Under a drone's round belly, 160 mm in diameter, a steel launch stud has to stand square and firm. The stud has a flat shoulder 16 mm across, which must sit 89 mm below the fuselage's axis, and an M8 thread that goes on up through the belly to a nut inside. A catapult socket steadies the aircraft by this stud and pushes it sideways with up to 100 N. Design the piece between shoulder and belly. It is out in the airstream at 20 m/s, in dust and light rain, and shouldn't catch on the cradle as the aircraft leaves. Plan on 40 a year.

The shoulder is flat and the belly is round, so the piece needs one face of each kind. The upper face is a hollow of 80.05 mm radius that bonds to the tube. The lower face is a 20 mm flat, 2 mm wider all round than the stud's shoulder, and the piece is 9 mm thick there.

From the flat a shallow dome falls away. Its arc, of 41 mm radius, runs on up until it meets the belly all round, which makes the piece about 93 mm wide and leaves no step in the airflow or for the cradle to catch. A dome that stopped at 72 mm diameter would run out to nothing only within 13 mm of the belly's lowest line. Further out, where the belly curves up, it would leave an upright edge, 3 mm high where it faces half forward and 7.5 mm at the sides, and the cradle could catch on it.

A 9 mm bore passes the thread. The shoulder bears on about 137 mm², so a 2.7 kN clamp load presses the nylon with 20 MPa. Sintered PA12 gives both curved faces without a mould, and is filled and painted with the fuselage.

CAD program (FreeCAD, mm):

```python
"""Lug fairing."""

import FreeCAD as App
import Part
from FreeCAD import Vector

CLEAR = {2: 2.4, 2.5: 2.9, 3: 3.4, 4: 4.5, 5: 5.5, 6: 6.6, 8: 9}
BODY_R = 80
FAIRING_D = 94  # before the belly's hollow is cut, which leaves about 93
FAIRING_Z = -89
LUG_D = 16
FORE = Vector(1, 0, 0)

r = FAIRING_D / 2
rim = FAIRING_Z + 25.3  # the dome ends inside the belly's round, so the cut leaves no upright edge
start = Vector(LUG_D / 2 + 2, 0, FAIRING_Z)
end = Vector(r, 0, rim)
crown = Part.Arc(start, Vector(r - 21, 0, FAIRING_Z + 3.6), end).toShape()
sides = Part.makePolygon([
    end,
    Vector(CLEAR[8] / 2, 0, rim),
    Vector(CLEAR[8] / 2, 0, FAIRING_Z),
    start,
])
profile = Part.Face(Part.Wire([crown] + sides.Edges))
part = profile.revolve(Vector(0, 0, 0), Vector(0, 0, 1), 360)
part = part.cut(Part.makeCylinder((2 * BODY_R + 0.1) / 2, 100, Vector(-50, 0, 0), FORE))

result = part
Part.show(result)
```
